- Houses the electronics of a robot head massager and passes the robot's weight to a wall bracket.
- Datum: centre of the servo plate's top; y toward the wall, z up.
- Plate below: M3 inserts at (±24, -24) and (±12, 36); 3 mm pins at (0, -20) and (0, 40), standing 2 mm proud; leads rise through a 16 × 7 mm slot at (5, 51).
- Bracket: cheeks with inner faces at x = ±38, M4 screws at (y, z) = (-20, 11), (52, 11) and (52, 37).
- Controller: 53.3 × 101.6 mm, front edge at y = -69, underside at z = 6, ports forward. A second board lies at z = 18.6, with screws at (±22.5, 40).
- Battery plug: at the rear, x = -5. A 4 mm cord leaves at the left, y = -54, z = 44. A P-clip outside holds it, with an M3 screw at (-38, -20, 37).
- Lid: 64 × 136 mm, on top, with M3 screws at (±27.8, -73.8) and (±27.8, 53.8).
- Load: 100 N down at y = -73. One a year.

The boards set a box 64 mm wide, 136 mm long and 50 mm high, which leaves room above the cord. Walls are 2.4 mm and the floor 3 mm.

Two ribs a side stand out 6 mm to meet the bracket. They give the M4 inserts a 7 mm hole without thickening the whole wall. The pull puts 100 × 125/72 = 174 N on the two front bracket screws, 87 N each.

One floor pocket for the pins is round and the other long, so a spacing error cannot jam them. Posts carry both boards. Eight slots a side let heat out, and the cord drops into an open notch.

PETG is printed on the floor. The front windows have bevelled upper corners and a short bridge; the battery window has a gable.

CAD program (CadQuery, mm):

```python
"""Controller case."""

import cadquery as cq

M3_CLEAR = 3.4
M3_SINK = 6.8
INSERT_D = 4
BIG_INSERT_D, BIG_INSERT_L = 5, 6
INSERT_HOLE = 5.8
DOWEL_D, DOWEL_L, DOWEL_SUNK, DOWEL_HOLE = 3, 6, 4, 3.3  # a slip fit, shut in between plate and case
PLATE_SHORT = 78
CASE_SCREWS = [(s * x, y) for s in (-1, 1) for x, y in ((24, -24), (12, 36))]
DOWELS = [(0, -20), (0, 40)]
LEAD_SLOT_AT = (5, 51)
LEAD_SLOT = (16, 7)
CASE_W, CASE_FRONT, CASE_BACK, CASE_H = 64, -PLATE_SHORT, 58, 50
CASE_WALL = 2.4
CASE_FLOOR = 3
CASE_L, CASE_MID = CASE_BACK - CASE_FRONT, (CASE_BACK + CASE_FRONT) / 2
WINDOWS, WINDOW_Z = [(-18, -5), (-2, 12), (14.5, 24)], (2, 19.5)
LID_SCREW_IN, POST_D = 4.2, 7
LID_SCREWS = [(s * (CASE_W / 2 - LID_SCREW_IN), y) for s in (-1, 1) for y in (CASE_FRONT + LID_SCREW_IN, CASE_BACK - LID_SCREW_IN)]
BLOCK_W, BLOCK_L = 10, 11
RIB_Y, RIB_W, RIB_H = (-20, 52), 12, 6  # two ribs on each side take the bracket's cheeks
VENTS, VENT_PITCH, VENT_W, VENT_Y, VENT_Z = 8, 7, 3, sum(RIB_Y) / 2, 32
CORD_HOLE = 4.6
CORD_Y = -54
CORD_Z = 44
RELIEF_ARM = 7
MEGA_W = 53.3
MEGA_FRONT = -69
MEGA_Z = 6
BOARD_T = 1.6
MEGA_HOLES = [(MEGA_W / 2 - v, MEGA_FRONT + u) for u, v in ((15.24, 50.8), (66.04, 7.62), (66.04, 35.56), (96.52, 2.54))]
MEGA_POST_D, MEGA_PILOT = 6, 1.9
SOCKET_H = 8.5
HEADER_H = 2.5
SHIELD_Z = MEGA_Z + BOARD_T + SOCKET_H + HEADER_H
SHIELD_HOLES = [(-22.5, 40), (22.5, 40)]
XT60_AT = (-5, 37)
XT60_BODY = (15.6, 8.2)
BRACKET_W = CASE_W + 2 * RIB_H  # between the cheeks
BRACKET_SCREWS = [(RIB_Y[0], 11), (RIB_Y[1], 11), (RIB_Y[1], 37)]


def bracket_screw_places():
    """On the case's ribs, z outward."""
    return [cq.Location((s * BRACKET_W / 2, y, z), (0, 90 * s, 0)) for s in (-1, 1) for y, z in BRACKET_SCREWS]


def relief_place():
    """On the case's left front rib, above the bracket's cheek: z outward and x toward the clip's loop."""
    return cq.Location((-BRACKET_W / 2, RIB_Y[0], CORD_Z - RELIEF_ARM), (0, -90, 0))


ribs = (
    cq.Workplane("XY")
    .pushPoints([(0, y) for y in RIB_Y])
    .rect(BRACKET_W, RIB_W)
    .extrude(CASE_H)
    .edges("|Z")
    .fillet(1)
)
case = (
    cq.Workplane("XY")
    .center(0, CASE_MID)
    .rect(CASE_W, CASE_L)
    .extrude(CASE_H)
    .edges("|Z")
    .fillet(2)
    .union(ribs)
)

# the room, with a lid post in each front corner and a block in each rear one
room_floor = cq.Plane(origin=(0, 0, CASE_FLOOR))
lid_posts = (
    cq.Workplane(room_floor)
    .pushPoints([(s * CASE_W / 2, CASE_FRONT) for s in (-1, 1)])
    .rect(15.4, 15.4)
    .extrude(CASE_H)
    .edges("|Z")
    .fillet(3)
)
blocks = (
    cq.Workplane(room_floor)
    .pushPoints([(s * CASE_W / 2, CASE_BACK) for s in (-1, 1)])
    .rect(2 * BLOCK_W, 2 * BLOCK_L)
    .extrude(CASE_H)
    .edges("|Z")
    .fillet(2)
)
room = (
    cq.Workplane(room_floor)
    .center(0, CASE_MID)
    .rect(CASE_W - 2 * CASE_WALL, CASE_L - 2 * CASE_WALL)
    .extrude(CASE_H)
    .cut(lid_posts)
    .cut(blocks)
)
case = case.cut(room)

case = (
    case
    .union(cq.Workplane("XY").pushPoints(MEGA_HOLES).circle(MEGA_POST_D / 2).extrude(MEGA_Z))
    .cut(cq.Workplane("XY").pushPoints(MEGA_HOLES).circle(MEGA_PILOT / 2).extrude(MEGA_Z))
    .union(cq.Workplane("XY").pushPoints(SHIELD_HOLES).circle(POST_D / 2 + 0.5).extrude(SHIELD_Z))
)

inserts = (
    cq.Workplane("XY")
    .pushPoints([(x, y, SHIELD_Z) for x, y in SHIELD_HOLES] + [(x, y, CASE_H) for x, y in LID_SCREWS] + [relief_place()])
    .cylinder(INSERT_HOLE, INSERT_D / 2, direct=cq.Vector(0, 0, -1), centered=(True, True, False))
)
big_inserts = (
    cq.Workplane("XY")
    .pushPoints(bracket_screw_places())
    .cylinder(BIG_INSERT_L + 1, BIG_INSERT_D / 2, direct=cq.Vector(0, 0, -1), centered=(True, True, False))
)
case = case.cut(inserts).cut(big_inserts)

# floor: screws and the way of the bus leads
case = (
    case
    .copyWorkplane(cq.Workplane(room_floor))
    .pushPoints(CASE_SCREWS)
    .cskHole(M3_CLEAR, M3_SINK, 90)
    .cut(cq.Workplane("XY").center(*LEAD_SLOT_AT).slot2D(*LEAD_SLOT).extrude(CASE_FLOOR))
)

# a round and a long pocket shut the dowels in
pocket = DOWEL_L - DOWEL_SUNK + 0.4
case = (
    case
    .union(cq.Workplane("XY").pushPoints(DOWELS).circle(4).extrude(CASE_FLOOR + 1))
    .cut(cq.Workplane("XY").center(*DOWELS[0]).circle(DOWEL_HOLE / 2).extrude(pocket))
    .cut(cq.Workplane("XY").center(*DOWELS[1]).slot2D(DOWEL_D + 1.5, DOWEL_HOLE, 90).extrude(pocket))
)

# front: USB, air and power jack windows
for left, right in WINDOWS:
    window = (
        cq.Workplane("XZ", origin=(0, CASE_FRONT, 0))
        .center((left + right) / 2, sum(WINDOW_Z) / 2)
        .rect(right - left, WINDOW_Z[1] - WINDOW_Z[0])
        .extrude(-CASE_WALL)
        .edges("|Y and >Z")
        .chamfer(2.2)
    )
    case = case.cut(window)

# left: a notch for the hand control's cord
notch = (
    cq.Workplane("YZ", origin=(-CASE_W / 2, 0, 0))
    .center(CORD_Y, CASE_H)
    .slot2D(2 * (CASE_H - CORD_Z) + CORD_HOLE, CORD_HOLE, 90)
    .extrude(CASE_WALL)
)
case = case.cut(notch)

# back: the battery plug's window, gabled so that it prints without support
back = (
    cq.Workplane("XZ", origin=(0, CASE_BACK, 0))
    .center(XT60_AT[0], SHIELD_Z + (XT60_BODY[1] + 8) / 2)
    .rect(XT60_BODY[0] + 3, XT60_BODY[1] + 8)
    .extrude(CASE_WALL)
    .edges("|Y and >Z")
    .chamfer(5)
)
case = case.cut(back)

vents = (
    cq.Workplane("YZ", origin=(0, VENT_Y, VENT_Z))
    .rarray(VENT_PITCH, 1, VENTS, 1)
    .slot2D(16, VENT_W, 90)
    .extrude(CASE_W, both=True)
)
case = case.cut(vents)

result = case
```
